- This nut holds a propeller on its shaft and forms the tip of the rotor.
- It sits in a clamping collar: pocket 7.00 mm across and 5.7 mm deep, whose floor (height 0) has a 5.2 mm hole. The collar is turned with a spanner and must take the nut with it at 0.6 N m.
- The shaft comes up through the floor with an M5 x 0.8 thread and ends at height 5.2.
- The clamp force on the threads is 600 N.
- It spins at 35,000 rpm, and hands and case lids knock against it with up to 50 N.
- Used indoors, 800 a year.

The nut needs a strong thread in little metal: between the M5 thread and the pocket's wall there is only 1 mm. I choose 7075, turned from bar. Over the 5.2 mm engaged, with half of the thread's cylinder counted, 600 N shears it at about 15 MPa.

The outside is 7.03 mm, a press fit in the collar's pocket. It is knurled while the bar is still solid, since a drilled wall would give under the knurling wheel, and the knurl passes on the tightening torque.

The thread is 6.2 mm deep, so the shaft stops 1 mm short of its end and the clamp always reaches the propeller. The tapping drill goes on to 7.4 mm, to leave room for the tap's point. The top is closed and domed, 8.9 mm high, so a hand or a lid slides off it. The dome is cut in a second chucking and polished.

CAD program (FreeCAD, mm):

```python
"""Dome nut."""

import math
import FreeCAD as App
import Part
from FreeCAD import Vector

M5 = (5, 0.8)
LEAD_IN = 0.3
DRILL_POINT = math.tan(math.radians(20))  # a 140 degree point's depth over its radius
SHAFT_D = M5[0]
PRESS = 0.03
DOME_D, DOME_H, DOME_RISE = 7, 8.9, 2.4
DOME_THREAD, DOME_DRILL_D, DOME_DRILL = 6.2, 4.2, 7.4  # M5

r, thread, drill = (DOME_D + PRESS) / 2, SHAFT_D / 2, DOME_DRILL_D / 2
outline = Part.makePolygon([
    Vector(0, 0, DOME_H),
    Vector(0, 0, DOME_DRILL + drill * DRILL_POINT),
    Vector(drill, 0, DOME_DRILL),
    Vector(drill, 0, DOME_THREAD),
    Vector(thread, 0, DOME_THREAD),
    Vector(thread, 0, 0),
    Vector(r - LEAD_IN, 0, 0),
    Vector(r, 0, LEAD_IN),
    Vector(r, 0, DOME_H - DOME_RISE),
])

# the dome is a spherical cap, level at its top
dome_r = (r**2 + DOME_RISE**2) / (2 * DOME_RISE)
half = math.asin(r / dome_r) / 2
dome = Part.Arc(
    Vector(r, 0, DOME_H - DOME_RISE),
    Vector(dome_r * math.sin(half), 0, DOME_H - dome_r + dome_r * math.cos(half)),
    Vector(0, 0, DOME_H),
).toShape()

profile = Part.Face(Part.Wire(outline.Edges + [dome]))
nut = profile.revolve(Vector(0, 0, 0), Vector(0, 0, 1), 360)

result = nut
Part.show(result)
```
